Close the tail of a toy quadcopter's battery bay so that a finger opens it without tools, yet a 12 g cell thrown against it in a 1 m fall doesn't.

Datum: middle of the lower edge of the belly's rear face. That face is 26.8 mm wide at the bottom and 30 at the top, 19 mm up. There its corners run into the rear arms, which leave just over 29 mm between them for a door. The bay's floor is 1.15 mm thick, its roof is 17.85 mm up, and both close in by 0.5 degrees going inward. Along each side wall, 12.45 mm from the middle, runs a rail whose underside is 4.8 mm up near the mouth. It covers the space outside x = 10.65 mm from 8.5 mm in, and flares away toward the mouth. The floor has a slot 9.8 mm wide, from 2.4 to 11 mm ahead of the face. The 20 mm wide cell ends 2.15 mm inside, on a foam pad centred 5.8 mm up. Below the belly, 21 mm ahead of the face is free. 100,000 a year.

A door that slides on needs guides and a catch, and ABS can mould both with the 1 mm plate. Two guides, 13 mm long, run between floor and rails, so the door can't tip; ribs carry them up the plate to stiffen it.

The catch is a tongue under the floor, with a 0.8 mm barb in the slot. It is rooted 11 mm ahead of the face and points backward, ending 4 mm beyond the plate, where a finger presses it down. A pull on the door bears on the barb's square face, above the tongue, and so turns it further into the slot.

I expect about 4 N to free it, to be tested. At the root, 9 x 1.4 mm, that is 4 x 16 / 2.94 = 22 MPa, which ABS stands. The two bars that join the root to the plate are worse off: they carry the same 64 N mm on about 1.7 x 1.77 mm each, so 64 / 1.78 = 36 MPa. ABS yields at some 40, so they hold, but narrowly, and the test must include repeated opening. A bar about 1.5 mm below stops the tongue from being bent too far. Two outside ribs serve as a grip and stiffen the plate across the tongue's window.

CAD program (build123d, mm):

```python
"""Battery door. y counts backward from the belly's rear face; z = 0 is that face's upper edge, 19 mm above the brief's datum. Its guides run under the bay's rails. Its tongue points back from a frame under the floor: about 4 N down on the end should lower the barb out of its slot, and a pull on the door draws it further in."""

import math
from build123d import *

THIN_WALL = 1
DRAFT, SHUT_OFF = 1, 3.2  # of walls, and of a mould's steel where it shuts on steel
PLAY = 0.2  # between mouldings that slide or nest
CUT = Mode.SUBTRACT
FLOOR = 1.15  # thickness of the bay's floor and roof
BELLY_Z = -19
BELLY_W = 26.8
BELLY_LEAN = 5
BAY_DRAFT = 0.5
CELL_PAD_Z = -13.2
RAIL_Z = (-14.6, -12.65)
DOOR_W, GUIDE_X, GUIDE_L = 29, (11.1, 12.35), 13  # the door fits between the rear arms, its guides under the rails
LATCH_Y, LATCH_ROOT, LATCH_TIP = -2.5, -11, 5  # catch, root and end of the door's tongue, from the belly's rear face
LATCH_Z = BELLY_Z - 0.1
LATCH_W = 9
LATCH_T = 1.4
LATCH_STOP = -22.05
LATCH_WINDOW_W, BARB, BARB_L = 12.3, 0.8, 2.3


def slope(degrees):
    return math.tan(math.radians(degrees))


def closed(faces):
    solid = Solid(Shell(faces))
    return solid if solid.volume > 0 else Solid(solid.wrapped.Reversed())


def block(x0, x1, y0, y1, z0, z1, r=0.0, draft=DRAFT, mode=Mode.ADD):
    """A rib, pad or pocket with corner radius r that narrows from z0 toward z1."""
    less = abs(z1 - z0) * slope(draft)
    foot, top = ([(x0 + d, y0 + d, z), (x1 - d, y0 + d, z), (x1 - d, y1 - d, z), (x0 + d, y1 - d, z)] for z, d in ((z0, 0), (z1, less)))
    sides = [[foot[k - 1], foot[k], top[k], top[k - 1]] for k in range(4)]
    solid = closed([Face(Wire.make_polygon(corners)) for corners in (foot, top, *sides)])
    add(solid.fillet(r, [edge for edge in solid.edges() if abs(edge.tangent_at().Z) > 0.1]) if r else solid, mode=mode)


def belly_half_width(z):
    return BELLY_W / 2 + (z - BELLY_Z) * slope(BELLY_LEAN)


def belly_section(y, z0, z1, inset=0.0):
    return Wire.make_polygon([(s * (belly_half_width(z) - inset), y, z) for s, z in ((-1, z0), (1, z0), (1, z1), (-1, z1))])


def belly_prism(y0, y1, z0, z1, inset=0.0):
    return Solid.extrude(Face(belly_section(y0, z0, z1, inset)), (0, y1 - y0, 0))


def latch_window():
    """Round the door's tongue: free at its sides, and below as far as the bar that stops it."""
    with BuildPart() as window:
        with Locations(Plane.XZ):
            block(-LATCH_WINDOW_W / 2, LATCH_WINDOW_W / 2, LATCH_STOP, BELLY_Z + BARB + 2 * PLAY, -THIN_WALL, -LATCH_ROOT, draft=SHUT_OFF)
    return window.part


frame_x, bar_z, floor = LATCH_WINDOW_W / 2 + 1.15, LATCH_STOP - 1, BELLY_Z + FLOOR
front, top = LATCH_ROOT - 2, BELLY_Z + BARB
with BuildPart() as tongue:
    with BuildSketch(Plane.YZ):
        Polygon((front, LATCH_Z - 0.1), (LATCH_Y - BARB_L, LATCH_Z), (LATCH_Y - 0.5, top), (LATCH_Y, top), (LATCH_Y, LATCH_Z), (LATCH_TIP, LATCH_Z - 0.1), (LATCH_TIP, LATCH_Z - LATCH_T + 0.1), (front, LATCH_Z - LATCH_T - 0.1), align=None)
    extrude(amount=LATCH_W / 2, both=True)
    with Locations(Plane.XZ):
        block(-LATCH_W / 2, LATCH_W / 2, LATCH_STOP, 0, -LATCH_ROOT + 0.1, -LATCH_TIP, draft=SHUT_OFF, mode=Mode.INTERSECT)
with BuildPart() as frame:
    with Locations(Plane.XZ):
        block(-frame_x, frame_x, LATCH_STOP + 0.1, LATCH_Z + 0.05, 0, -front, draft=0.6)
    split(bisect_by=Plane((0, front, LATCH_Z - LATCH_T - 0.3), z_dir=(0, slope(4), 1)))
with BuildPart() as guide:
    with Locations(Plane.XZ):
        block(*GUIDE_X, floor + 0.05, RAIL_Z[0] + 0.3, 0, GUIDE_L, draft=BAY_DRAFT)
    chamfer(guide.faces().sort_by(Axis.Y)[0].edges(), 0.3)
    with Locations(Plane.XZ):
        block(*GUIDE_X, floor + 0.05, -FLOOR - PLAY, 0, 1.6, draft=BAY_DRAFT)  # stiffens the plate up to the roof
    with BuildSketch(Plane.YZ.offset(frame_x - 1.1)):  # grip, which stiffens it across the window
        Polygon((THIN_WALL, bar_z), (2.9, bar_z + 0.5), (2.9, top), (THIN_WALL, CELL_PAD_Z + 2), align=None)
    extrude(amount=1.1)
    mirror(about=Plane.YZ)
with BuildPart() as door:
    add(belly_prism(0, THIN_WALL, BELLY_Z, 0))
    block(-DOOR_W / 2, DOOR_W / 2, 0, THIN_WALL, BELLY_Z, 0, draft=0, mode=Mode.INTERSECT)
    with Locations(Plane.XZ):
        block(-frame_x, frame_x, bar_z, BELLY_Z, 0, -THIN_WALL, draft=0)
    add([frame.part, guide.part])
    add(latch_window(), mode=CUT)
    add(tongue.part)

result = door.part
```
